A surgeon turns this ring to clamp a scope into its socket. Distances are towards the tip from the scope's gauge plane, with the ring open.

- The socket's journal is 11.4 mm across from 0 to 13, then 13.5 mm. A 1.5 mm cord O-ring lies at 8.5 in a groove 9.1 mm across and should drag on the ring.
- Two opposite pins with M2.5 × 0.35 threads, centred at 4.5, guide the ring. They seat 9.1 mm from the axis, and their heads are up to 4 mm across. They move the ring 0.9 mm forward in 60°.
- The scope's cone is 7.4 mm across. Its lugs, 3.9 and 2.9 mm wide and 10.2 mm across, lie at 90° and 270° from the first pin, with rear faces at −0.95. They pass freely when open and are caught after about 40°.
- Mass 15 g or less; steam at 134 °C; the open position must be visible. The tube's point lies at 90° from the first pin.

The mass limit decides the material. At about 2,650 mm³ the ring weighs 7 g in 6061 aluminium and 21 g in steel. I turn it from bar, mill the claws and anodise it for wear and steam.

The bore is 11.5 mm, which squeezes the drag O-ring by 20%. Towards the tip it widens as a funnel to 14.5 mm. That clears the socket's 13.5 mm shoulder, leads the O-ring in and lets water drain.

At the rear, a 1.5 mm thick lip with a 7.8 mm hole forms the claws. Two gaps, 0.5 mm wider than the lugs, let the scope through. The lip starts 0.55 mm behind the lugs, a distance the ring climbs in 37°; pin play brings clamping to about 40°.

Each pin has a flat 4.2 mm spot face and a tapped hole through 3.35 mm of wall. A shallow groove along the outside, in line with the wide gap, marks the open position, where it lines up with the tube's point.

The part in OpenSCAD (millimetres):

```openscad
// Locking ring. z = 0 is its rear face, 3 mm behind the scope's gauge plane when open;
// z runs towards the tip, and the first pin is on +X.

$fn = 96;

eps = 0.01;

RING_TOP = 17;
CONE_D = 7.4;
KEYWAYS = [[90, 4], [270, 3]];
JOURNAL_D = 11.4;
RING_D = 18.5;
RING_R = 0.9;
RING_MOUTH = 14.5;
RING_BORE = JOURNAL_D + 0.1;
FUNNEL_LOW = 13;  // the funnel drains the mouth and leads the O-ring in
FUNNEL_TOP = 15.5;
INDEX_D = 1;
INDEX_DEPTH = 0.15;
CLAW_H = 1.5;  // bear on the scope's lugs where these stand out of the socket
CLAW_BORE = CONE_D + 0.4;
GAP_REACH = 5.5;  // the scope's lugs pass between the claws
GAP_PLAY = 0.4;
GAP_R = 1.1;
PIN_Z = 7.5;
SPOT_D = 4.2;
SPOT_X = 9.1;
STUD = 2.5;
RING_INSIDE = [
    [RING_MOUTH / 2, RING_TOP + eps],
    [RING_MOUTH / 2, FUNNEL_TOP],
    [RING_BORE / 2, FUNNEL_LOW],
    [RING_BORE / 2, CLAW_H],
    [CLAW_BORE / 2, CLAW_H],
    [CLAW_BORE / 2, -eps]
];

module section() {
    difference() {
        hull() {
            square([RING_D / 2 - RING_R, RING_TOP]);
            for (z = [RING_R, RING_TOP - RING_R])
                translate([RING_D / 2 - RING_R, z]) circle(RING_R);
        }
        polygon(concat([[-eps, RING_TOP + eps]], RING_INSIDE, [[-eps, -eps]]));
    }
}

module keyway(width) {
    translate([0, 0, -eps])
        linear_extrude(CLAW_H + 2 * eps)
            offset(r = GAP_R) offset(delta = -GAP_R)
                translate([0, -width / 2]) square([GAP_REACH, width]);
}

module stud_hole() {
    cylinder(d = STUD, h = RING_D / 2 + eps);
    translate([0, 0, SPOT_X]) cylinder(d = SPOT_D, h = RING_D / 2 - SPOT_X + eps);
}

difference() {
    rotate_extrude() section();

    for (k = KEYWAYS)
        rotate([0, 0, k[0]]) keyway(k[1] + GAP_PLAY);

    for (side = [1, -1])
        translate([0, 0, PIN_Z]) rotate([0, side * 90, 0]) stud_hole();

    translate([0, RING_D / 2 + INDEX_D / 2 - INDEX_DEPTH, -eps])
        cylinder(d = INDEX_D, h = RING_TOP + 2 * eps);
}
```
